- The front door of an outdoor cabinet. Datum: the middle of the body's front face.
- The opening is 692 x 1420 mm. A gutter lip round it stands 18 mm forward and turns 12 mm outwards. Foam on the door's back, 10 mm thick, is to be squeezed to 6.5 mm on that lip; it pushes with 770 N.
- Two hinges on the right have their pins 390 mm out and 8 mm forward, 593 mm up and down. Their feet reach 8 mm from the pin.
- Stiffening tubes, 20 wide and 15 mm deep, lie behind both upright edges, outside the lip.
- The lock's barrel, 22 mm with two flats, sits 308 mm left at mid-height.
- A counter's figures, 40 x 29 mm, must be readable with the door shut: 244 mm right, 614 mm up, 43 mm behind the front face.
- An earth wire joins the door on an M6 stud, 305 mm right, 402 mm down.
- The roof's edge is 746 mm up.
- IP23, no reliance on paint. 200 a year.

Most of this door follows from the lip it closes on. It is a pan of 1.5 mm 304, laser cut, folded on four sides and welded at the corners, so it needs neither paint nor a press tool.

The lip's 18 mm, 6.5 mm of foam and the sheet put the door's face 26 mm in front of the body. Rims 23 mm deep leave a 3 mm gap and reach 15 mm back past the lip's front, so water running off the top one falls into the gutter, which leads it round the opening.

The pan is 764 mm wide: its right rim meets the hinges' feet, and the tubes inside the rims still clear the lip by 2.5 mm. They are needed, as thin sheet alone would bow under the foam. At 1480 mm high it passes 6 mm under the roof's edge.

A 175 x 90 mm window, with four 5 mm holes for its frame's studs, lies before the counter. The lock's hole has two flats, which keep the barrel from turning. A 6 mm hole seats the earth stud inside the seal, where it stays dry.

CAD program (build123d, mm):

```python
"""Door. The origin is the middle of its outer face, 26 mm in front of the body's; x to the right, y up, z outwards."""

import math
from build123d import *

HEIGHT = 1525
WALL_T = 1.5
OPENING_R = 3
FOOT_H = 140
MID_Z = FOOT_H + HEIGHT / 2
SEAM_GAP = 0.2
STUD_D, STUD_HOLE = 4, 5  # a clinch stud's seat, and the hole that goes over it
BOND_D = 6  # the studs of the 16 mm2 bonds; 400 A for 10 s asks 8.8 mm2
WALL_STUDS = {-1: {"CT earth": (390, 1535, STUD_D), "left wall": (165, 1572, BOND_D)},  # y, z and thread, inside the left wall
              1: {"right wall": (40, 500, BOND_D)}}  # and inside the right one
DOOR_W = 764
DOOR_H = 1480
DOOR_RIM = 23
WINDOW_W, WINDOW_H, WINDOW_AT = 175, 90, (198, 1490 - MID_Z)
WINDOW_STUD_OUT = 12
WINDOW_STUDS = [(s * (WINDOW_W / 2 + WINDOW_STUD_OUT), 0) for s in (-1, 1)] + [(0, s * (WINDOW_H / 2 + WINDOW_STUD_OUT)) for s in (-1, 1)]
LOCK_X = -308
LOCK_HOLE = 22.4
DOOR_BOND = (305, WALL_STUDS[1]["right wall"][1] - MID_Z)  # on its back, within the seal
Z = Vector(0, 0, 1)


def folded(points, t, mid_radius=None):
    """The section of a sheet t thick along a mid-line; bends have an inside radius of t."""
    corners, radius = [Vector(p) for p in points], mid_radius or 1.5 * t
    ways = [(b - a).normalized() for a, b in zip(corners, corners[1:])]
    with BuildSketch() as section:
        with BuildLine():
            for off in (t / 2, -t / 2):
                last = corners[0] + Z.cross(ways[0]) * off
                for corner, a, b in zip(corners[1:], ways, ways[1:]):
                    setback = radius * math.tan(math.radians(a.get_angle(b)) / 2)
                    start, end = corner - a * setback + Z.cross(a) * off, corner + b * setback + Z.cross(b) * off
                    Line(last, start)
                    TangentArc(start, end, tangent=a)
                    last = end
                Line(last, corners[-1] + Z.cross(ways[-1]) * off)
            for k in (0, -1):
                Line(corners[k] + Z.cross(ways[k]) * t / 2, corners[k] - Z.cross(ways[k]) * t / 2)
        make_face()
    face = section.face()
    return face if face.normal_at().Z > 0 else -face


def pan(w, h, rim, t):
    """A sheet with its face on z = 0 and four rims folded to -z; the corners are closed by welding."""
    with BuildPart() as body:
        for plane, across, along in ((Plane.XZ, w, h), (Plane.YZ, h, w)):
            half = (across - t) / 2
            extrude(plane * folded([(-half, -rim), (-half, -t / 2), (half, -t / 2), (half, -rim)], t), amount=along / 2 - 2 * t, both=True)
        with BuildSketch(Plane.XY.offset(-rim)):
            with GridLocations(w - t, 0, 2, 1):
                Rectangle(t, h - 2 * (t + SEAM_GAP))
            with GridLocations(0, h - t, 1, 2):
                Rectangle(w - 2 * (t + SEAM_GAP), t)
        extrude(amount=rim - 2 * t)
    return body.part


def barrel_section(d):
    """A lock barrel or its hole: round, with two flats against turning."""
    with BuildSketch() as section:
        Circle(d / 2)
        Rectangle(d - 2, d + 2, mode=Mode.INTERSECT)
    return section.sketch


with BuildPart() as door:
    add(pan(DOOR_W, DOOR_H, DOOR_RIM, WALL_T))
    with BuildSketch():
        with Locations(WINDOW_AT):
            RectangleRounded(WINDOW_W, WINDOW_H, OPENING_R)
            with Locations(*WINDOW_STUDS):
                Circle(STUD_HOLE / 2)
        with Locations(DOOR_BOND):
            Circle(BOND_D / 2)
        with Locations((LOCK_X, 0)):
            add(barrel_section(LOCK_HOLE))
    extrude(amount=-WALL_T, mode=Mode.SUBTRACT)

result = door.part
```
